- The point on which a spinning toy gyroscope stands, or rides along a tight string up to 1.5 mm thick.
- It plugs into a plain hole of 4.2 mm (±0.04) in the nose. The hole is 4.5 mm deep, and the face round it is flat to 7 mm across.
- Carries about 1.5 N, at any lean.
- A child must be able to pull it out and push it back, 50 times or more, without it working loose.
- No tools and no glue.
- 50,000 a year.

It does two jobs, so the head is a dome with a groove across it. The dome is 10 mm in diameter and 2.6 mm high, and it lets the toy stand at a lean. The groove is 1.9 mm wide and 0.85 mm deep, so a 1.5 mm string lies in it by more than half its thickness.

The stem must grip again and again. A solid peg with an interference would shave itself loose. I slit the stem by 1.1 mm into two prongs. They are slim at the root and spread to 4.3 mm near the end, so in the 4.2 mm hole each springs in by 0.05 mm. Prongs 1.53 mm thick strain by about 1.5 × 1.53 × 0.05 / 3.6² = 0.9% at nominal sizes, which ABS should take repeatedly.

The end tapers to find the hole, and the stem is as long as the hole is deep. It is one simple moulding, parted lengthways through the middle of both prongs. Parted under the head, it would catch in the mould, as the stem is 0.07 mm a side wider near its end than at its root. Slit and groove both run along the pull, so the mould needs no slides. The parting line runs down the prongs where they grip, over the dome on which the toy stands, and across the groove in which the string lies. It must be kept free of flash in all three places.

CAD program (build123d, mm):

```python
"""Nose tip."""

import functools
from build123d import *

PIN_DRAFT = 0.6
INSIDE_R = 0.6
EDGE_R = 0.5
PLAY = 0.1  # the unit of clearances
LEAD_IN = 0.3
HOLE_D = 4.2  # the kit's own peg hole
PRESS = 0.04  # the stem's root is so much slimmer than the hole
SPRUNG = 0.1  # interference on the diameter: the slit lets the prongs spring in, at about 0.9% of strain
SPRUNG_LAND = 0.8
SPRUNG_SLIT = 1.1
TIP_D = 10
TIP_EDGE = 1.6
TIP_H = 2.6
TIP_STEM_L = 4.5
STRING_GROOVE = 1.7  # rides a string of 1.5
FAR = 45  # beyond the part


def outline(*points, plane=Plane.XZ, rounded=(), radius=INSIDE_R):
    """A face through the points; a pair of points is an arc through the first to the second."""
    with BuildSketch(plane) as face:
        with BuildLine():
            here = points[0]
            for step in (*points[1:], points[0]):
                if isinstance(step[0], tuple):
                    ThreePointArc(here, *step)
                    here = step[1]
                elif step != here:
                    Line(here, step)
                    here = step
        make_face()
        for corner in rounded:
            fillet(face.vertices().sort_by_distance((*corner, 0))[0], radius)
    return face.sketch


def sprung_peg(hole, length, grip):
    """A slit peg for a plain hole, hanging from z = 0. Its prongs spread to a land that ends so far down, and spring in there."""
    shank, land = (hole - PRESS) / 2, (hole + SPRUNG) / 2
    with BuildPart() as peg:
        revolve(outline((0, 0), (shank, 0), (land, SPRUNG_LAND - grip), (land, -grip), (shank - LEAD_IN, -length), (0, -length)), Axis.Z)
        with BuildSketch():
            with GridLocations(0, SPRUNG_SLIT + hole, 1, 2):
                Rectangle(hole - 2 * EDGE_R, hole)
        extrude(amount=-length, taper=PIN_DRAFT, mode=Mode.INTERSECT)
    return peg.part


def domed(diameter, edge, height):
    return outline((0, 0), (diameter / 2, 0), (diameter / 2, edge), ((diameter / 4, height - (height - edge) / 4), (0, height)), rounded=[(diameter / 2, edge)], radius=EDGE_R)


@functools.cache
def make_nose_tip():
    with BuildPart() as tip:
        revolve(domed(TIP_D, TIP_EDGE, TIP_H), Axis.Z)
        add(sprung_peg(HOLE_D, TIP_STEM_L, TIP_STEM_L - EDGE_R))
        with Locations((0, 0, TIP_H + PLAY)):
            Cylinder(STRING_GROOVE / 2 + PLAY, FAR, rotation=(0, 90, 0), mode=Mode.SUBTRACT)
    return tip.part


result = make_nose_tip()
```
